- Parking prop for a tractor implement that would otherwise tip forward when unhitched.
- Heights are from level ground with the implement parked. An 8 mm thick foot plate lies on the ground and is welded under this part.
- It slides upright in a square guide, 26.75 mm inside, which spans 241 to 397 mm.
- A 10 mm cross pin through the guide at 261 mm holds it, both when parked and when raised.
- Raised, the foot must be at least 200 mm higher, with room for its weld below the guide.
- It carries 260 N. One person works it by hand, in mud and frost.
- 1,500 a year.

The guide calls for a square section, so I take stock 25.4 mm tube with a 3.2 mm wall in S235. It has 1.35 mm of play, enough for its coat and some dirt. The load of 260 N is small for it.

Two holes set the two positions. The parking hole is 253 mm above the leg's lower end, which puts it level with the pin when the foot is on the ground. The working hole is 28 mm up. It raises the foot by 225 mm and stops it 8 mm short of the guide, so the foot's weld bead stays clear.

At 360 mm long, the leg still reaches 127 mm into the guide when parked, which keeps it upright. The holes are 11 mm, drilled through both walls in a jig, so the pin goes in by hand. Nothing but the pin stops the leg from sliding out downward, so it must be held when the pin is drawn on a lifted machine.

The model, in CadQuery:

```python
"""Stand leg, upright. z = 0 is its lower end, which is 8 mm above the ground when parked."""

from math import cos, hypot, radians, sqrt
import cadquery as cq

DRUM_R = 178
SPIKE_H = 78
SPIKE_W = 45
SPIKE_TIP_R = 1
ROWS = 12
ROW_STEP = 360 / ROWS
SPIKE_HEEL = DRUM_R - sqrt(DRUM_R**2 - (SPIKE_W / 2) ** 2)  # how far a spike's corners reach down round the implement's drum
TIP_CENTRE = DRUM_R + SPIKE_H - SPIKE_TIP_R * hypot(SPIKE_H + SPIKE_HEEL, SPIKE_W / 2) / (SPIKE_W / 2)
AXLE_Z = TIP_CENTRE * cos(radians(ROW_STEP / 2)) + SPIKE_TIP_R  # the drum's axle above the ground, parked on two rows of spikes
BLOCK_H = 36.5
TUBE = 50.8
WALL = 3.2
PLATE_T = 8
FRAME_Z = AXLE_Z + BLOCK_H + TUBE / 2
STAND_R = 4
SOCKET_DROP, SOCKET_HOLE_AT = 40, 20  # how far the guide hangs below the implement's beam, and its pin hole above that end
LEG = 25.4
LEG_L = 360
STAND_HOLE = 11
BEAD_ROOM = 8  # between guide and raised foot, for the foot's weld
SOCKET_Z = FRAME_Z - TUBE / 2 - SOCKET_DROP
STAND_LIFT = SOCKET_Z - PLATE_T  # until the foot meets the guide
LEG_HOLES = (SOCKET_HOLE_AT + STAND_LIFT, SOCKET_HOLE_AT + BEAD_ROOM)  # parked, working


def square_tube(side, wall, radius, length):
    bore_side = side - 2 * wall
    outer = cq.Workplane("XY").rect(side, side).extrude(length).edges("|Z").fillet(radius)
    bore = cq.Workplane("XY").rect(bore_side, bore_side).extrude(length).edges("|Z").fillet(radius - wall)
    return outer.cut(bore)


pin_holes = (
    cq.Workplane("YZ")
    .pushPoints([(0, z) for z in LEG_HOLES])
    .circle(STAND_HOLE / 2)
    .extrude(LEG, both=True)
)
leg = square_tube(LEG, WALL, STAND_R, LEG_L).cut(pin_holes)

result = leg
```
